- Two cross wires, one for the frame and one for the shell, lie in a hook of a walking robot's centre plate. This part closes the hook behind them and stops them rolling about the plate.
- Origin: mid-plane of the centre plate, at the floor of its slot; x across, z up, in mm.
- The centre plate is 0.8 thick bronze. Its slot is 0.9 wide and open upward, with walls to z = 2.3; above that, only the hook stands ahead of it. Below the floor are 3.8 of solid plate.
- The wires are 1.0 copper, centred at z = 3.0 and 4.0. Their axes are 0.9 ahead of the slot's middle. They run straight to x = ±10.5 (lower) and ±9.5 (upper).
- Three thin wires pass below at x = 2.9 to 4.1, at about z = 0.
- Worst load: 1 N sideways on the shell's crown, 14.7 above the origin.
- Two a year, cut along with other 0.8 bronze sheet.

The part must touch both wires over their length and grip the centre plate against roll. A plate standing across the centre plate does both. It is laser-cut from the 0.8 mm phosphor bronze already on order, and soldered.

With 0.8 mm sheet in the middle of the slot, its front face just meets the wires. It is 21 mm wide, the straight length of the lower wire, and its top edge is level with the top of the upper one. Solder can therefore run along both.

In the middle a stem reaches 2.2 mm below the slot's floor, with a slit 0.9 mm wide that straddles the solid plate. The load of 1 N x 14.7 mm tries to roll the brace, and the slit's sides resist with 14.7 / 2.2 = 7 N. That bends a prong, 1.05 mm wide, with about 100 MPa, even without the solder's help.

The underside rises steeply from the stem, which leaves the three wires free.

The part in CadQuery (millimetres):

```python
"""Front brace, drawn flat: x across, y up with the floor of the centre plate's slot at y = 20, thickness from z = 0 to 0.8."""

import cadquery as cq

COPPER_D, COPPER_BEND = 1.0, 1.5  # frame wire, hard-drawn
SHEET = 0.8  # this part and the centre plate
CUT_PLAY = 0.1  # on the width of a slit that takes a sheet
FRAME_X = 12
FRONT_TOP = 23
HALVING_Z = 20
FRONT_BRACE = [(1.5, 17.8), (1.5, 19.5), (4, 21.8), (FRAME_X - COPPER_BEND, 22.4), (FRAME_X - COPPER_BEND, FRONT_TOP + 1.5 * COPPER_D)]


def mirrored(half):
    """A path through the left points and back through their images on the right."""
    return half + [(-x, y) for x, y in half[::-1]]


thickness = SHEET
slit_depth = HALVING_Z - FRONT_BRACE[0][1]

slit = (
    cq.Workplane("XY")
    .center(0, HALVING_Z - slit_depth / 2)
    .rect(SHEET + CUT_PLAY, slit_depth)
    .extrude(thickness)
)

plate = (
    cq.Workplane("XY")
    .polyline(mirrored(FRONT_BRACE))
    .close()
    .extrude(thickness)
    .edges("|Z")
    .fillet(0.3)
    .cut(slit)
)

result = plate
```
